This gear joins the turbine's gear train to both wheel shafts of a pool cleaner.

- Datum: right face of the idler's teeth, on the shaft axis; plus is left.
- Idler: 28 teeth, module 1, 20°, teeth from 0 to 12, axis 31.5 mm away. This gear must turn at 0.8 of its speed.
- Right shaft: a slightly tapered 12-tooth spline, module 1, shift 0.25, from −22 to −5. It must sit without play.
- Left shaft: 10 stub teeth, module 1, shift 0.2, 11.7 mm across, from −2 to 5. This shaft tilts up to 2.2° about the point at 1.5 while it drives.
- A bearing housing ends at −21.5. The trough round the gear has a 21 mm radius.
- Up to 0.23 N m rated, 0.47 N m peak, at 144 rpm, flooded, with sand.
- 20,000 a year.

A ratio of 0.8 to a 28-tooth idler asks for 35 teeth, which also fits the 31.5 mm centres and the trough. The gear is moulded in acetal, which runs in water and keeps its size.

The two shafts need opposite fits. To the right, a 19 mm hub reaches to −21.2, close to the bearing housing, and its tapered socket goes on the right shaft's spline. That long seat carries the gear. A socket 0.02 mm larger all round than the spline would leave play: its end stops the spline after 0.2 mm, where the taper would need 2 mm to close the gap. So the socket is 0.01 mm smaller all round than the spline, a push fit that starts to grip 1 mm before the end. The gear is backed at its left face while the shaft is pushed in. Moulding can use up so small a grip, so the socket's core pin starts slightly large and is ground down until moulded parts sit without play. To the left, the short socket is 0.2 mm larger all round than the stub teeth. A tilt of 2.2° over half their 7 mm length moves them by 0.13 mm, so the shaft can swing and still drive. A funnel leads the shaft in when it is pushed through blind.

A 2.6 mm wall separates the sockets, so each core pin has its own end. Pockets on both faces leave a 2.5 mm web between hub and rim.

The model, in build123d:

```python
"""Drive gear. z = 0 is the right face of the teeth. The long hub is a push fit on the right shaft's tapered spline: its socket is 0.01 smaller all round.
The short socket for the left shaft has play, so that the shaft can swing."""

import math
from build123d import *

WALL = 2.5
DRAFT = 0.6
LEAN = math.tan(math.radians(DRAFT))
PLAY = 0.3  # running play on a diameter, and end play
SWING_BORE = 12
PRESSURE = math.radians(20)
PINION_Z = 12
DRIVE_Z = 35
SHIFT = 0.25
EASE = 0.09
BALL_Z, BALL_FORM = 10, dict(shift=0.2, tip=0.65, root=1.1)  # the left shaft's stub teeth, which pass through its bearing
TRAIN_X, TRAIN_W = -41, 12
SPLINE_X, BALL_X, BALL_L = -46, -43, 7  # inner ends of the right and the left drive shaft; like TRAIN_X and BARREL_X, from the cleaner's middle
BARREL_X = -62.5


def polar(r, degrees, about=(0, 0)):
    return about[0] + r * math.cos(math.radians(degrees)), about[1] + r * math.sin(math.radians(degrees))


def via(point):
    """In an outline: the middle of an arc between its neighbours."""
    return ("via", *point)


def outline(points, plane=Plane.XY):
    """A face through corners (u, v), rounded corners (u, v, radius), arcs via() and lists of spline points."""
    edges, rounds, last, middle = [], [], None, None
    at = lambda p: Vector(p[0], p[1])
    for p in [*points, points[0][0] if isinstance(points[0], list) else points[0][:2]]:
        if p[0] == "via":
            middle = at(p[1:])
            continue
        here = at(p[0] if isinstance(p, list) else p)
        if last is not None and (here - last).length > 1e-6:
            edges.append(Edge.make_line(last, here) if middle is None else Edge.make_three_point_arc(last, middle, here))
        if isinstance(p, list):
            edges.append(Edge.make_spline([at(q) for q in p]))
            here = at(p[-1])
        elif len(p) == 3:
            rounds.append((here, p[2]))
        last, middle = here, None
    face = Face(Wire(edges))
    for corner, radius in rounds:
        face = face.fillet_2d(radius, [face.vertices().sort_by_distance(corner)[0]])
    return plane * (face if face.normal_at().Z > 0 else -face)


def disc(d, at=(0, 0), plane=Plane.XY):
    return plane * Pos(*at) * Face(Wire.make_circle(d / 2))


def level(w):
    return Plane.XY.offset(w)


def half_section(points):
    """An outline in (r, z), to be revolved about z."""
    return outline(points, Plane.XZ)


def turned(points):
    return Solid.revolve(half_section(points), 360, Axis.Z)


def inset(corners, by):
    """An anticlockwise polygon with every side moved inward."""
    corners, out = [Vector(*p) for p in corners], []
    for k, corner in enumerate(corners):
        before, after = (corner - corners[k - 1]).normalized(), (corners[(k + 1) % len(corners)] - corner).normalized()
        p = corner + Vector(-before.Y - after.Y, before.X + after.X) * (by / (1 + before.dot(after)))
        out.append((p.X, p.Y))
    return out


def teeth(count, z, module=1.0, shift=0.0, ease=EASE, less=0.0, tip=1.0, root=1.35):
    """Involute teeth with round roots at height z, the first on +x. shift, tip and root are in modules. ease thins each flank;
    less comes off all round, for draft. From 80 teeth on, a flank is straight within 0.04."""
    curved = count < 80
    base, off = module * count / 2 * math.cos(PRESSURE), less * curved
    top, bottom = module * (count / 2 + tip + shift) - off, module * (count / 2 - root + shift) - off
    foot = bottom + module / 4 * curved
    start = base if foot + off < base - module / 4 else foot
    involute = lambda a: math.tan(a) - a
    half = lambda r: math.degrees((math.pi / 2 + 2 * shift * math.tan(PRESSURE)) / count + involute(PRESSURE)
                                  - involute(math.acos(min(base / r, 1))) - (ease + off) / base)
    middle = (start + top) / 2
    flank = [foot] * (start > foot) + [start] + [middle] * curved + [top]
    points = []
    for k in range(count):
        for way in (-1, 1):
            for r in flank[::-way]:
                point = polar(r, 360 * k / count + way * half(r))
                points.append(via(point) if r == middle else point)
        points += [via(polar(bottom, 360 * (k + 0.5) / count))] * curved
    return outline(points if curved else inset(points, less), level(z))


def toothed(count, z0, z1, less=0.0, lean=LEAN, **form):
    """Teeth from z0 to z1, drafted toward z1."""
    ends = teeth(count, z0, less=less, **form), teeth(count, z1, less=less + lean * abs(z1 - z0), **form)
    return Solid.make_loft([f.outer_wire() for f in ends], ruled=True)


def cored(inner_d, outer_d, z0, z1):
    """A ring-shaped pocket from the face at z0 to the web at z1."""
    taper = abs(z1 - z0) * 0.03
    return turned([(inner_d / 2, z0), (inner_d / 2 + taper, z1), (outer_d / 2 - taper, z1), (outer_d / 2, z0)])


hub_d, hub_from, mouth = 19, BARREL_X + PLAY - TRAIN_X, BALL_X + BALL_L - 0.6 - TRAIN_X
spline_end = LEAN * (SPLINE_X - BARREL_X + 0.5)
with BuildPart() as gear:
    add(toothed(DRIVE_Z, TRAIN_W, 0, -LEAN * TRAIN_W / 2))
    add([cored(hub_d, DRIVE_Z - 7, 0, (TRAIN_W - WALL) / 2),
         cored(hub_d, DRIVE_Z - 7, TRAIN_W, (TRAIN_W + WALL) / 2)], mode=Mode.SUBTRACT)
    extrude(disc(hub_d), hub_from, taper=DRAFT)
    add([toothed(PINION_Z, SPLINE_X + 0.2 - TRAIN_X, hub_from - 1, spline_end + 0.01, -LEAN, shift=SHIFT),
         toothed(BALL_Z, BALL_X - 0.2 - TRAIN_X, mouth + 0.5, -0.13, -LEAN, **BALL_FORM)], mode=Mode.SUBTRACT)
    funnel = SWING_BORE / 2 + 0.5
    revolve(half_section([(0, mouth - 0.7), (funnel - 2.3, mouth - 0.7), (funnel, mouth + 0.3), (funnel + 0.3, TRAIN_W - 0.5),
                          (funnel + 0.8, TRAIN_W), (0, TRAIN_W)]), mode=Mode.SUBTRACT)

result = gear.part
```
